Something must hold a 2.4 kg battery in its bay and come away with a single screw when the battery is changed. Take the floor's top and the battery's outer face, 95 mm high, as datums. The floor plate, 7.9 mm thick, has a slot 22 mm wide that runs from 1.1 to 9.1 mm outside that face. Above, a seat stands 4.2 mm outside it, with an M4 thread 105.5 mm up, and the deck's underside is at 120 mm. A foam pad, 28 by 70 mm and 6 thick, goes between the part and the battery. Wall panels stand 26 mm outside the battery. The load is the battery's weight, 24 N, with the robot on its side. We need twenty a year.

With one screw at the top, the bottom must hold itself. The clamp is a flat aluminium bar, laser-cut, with a tongue 20 mm wide and 4.5 mm deep that drops into the floor's slot; the bar's shoulders stand on the floor.

The screw draws the top against its seat, which leaves 4.2 mm for the foam. The pad is thus always squeezed by 1.8 mm, however hard the screw is turned. Until then the bar leans out: with the pad halfway up the battery, its lower edge touches 12.5 mm above the floor, while the top is still about 14 mm off its seat. An M4 x 16 screw reaches 11 mm past the bar, so the top is pressed in by hand, some 4 mm, until the screw catches.

Stiffness sets the thickness. Under 24 N at mid-span, a 1.5 mm strip 30 mm wide would bow about 1 mm and give away half of that squeeze; 4.76 mm bows 0.03 mm. The bar ends 113 mm up, 7 mm below the deck, so it can be lifted clear of its slot. A 5 mm hole gives the M4 screw some play.

CAD program (CadQuery, mm):

```python
"""Battery clamp, drawn flat: y runs up from the floor's top, and z outward from the seat. Its tongue stands in the floor plate, and one screw draws its top in."""

import cadquery as cq

PLATE = 4.76
POST_L = 120
CHOCK_NUT = 14.5  # from the deck's underside down to the seat's thread
CLAMP = (30, 113)
CLAMP_TONGUE = (20, 4.5)
CLAMP_HOLE = 5

tongue = (
    cq.Workplane("XY", origin=(0, -CLAMP_TONGUE[1], 0))
    .box(*CLAMP_TONGUE, PLATE, centered=(True, False, False))
    .edges("|Z and <Y")
    .fillet(2)
)

clamp = (
    cq.Workplane("XY")
    .box(*CLAMP, PLATE, centered=(True, False, False))
    .edges("|Z and >Y")
    .fillet(6)
    .union(tongue)
    .faces(">Z")
    .workplane(origin=(0, POST_L - CHOCK_NUT, 0))
    .hole(CLAMP_HOLE)
)

result = clamp
```
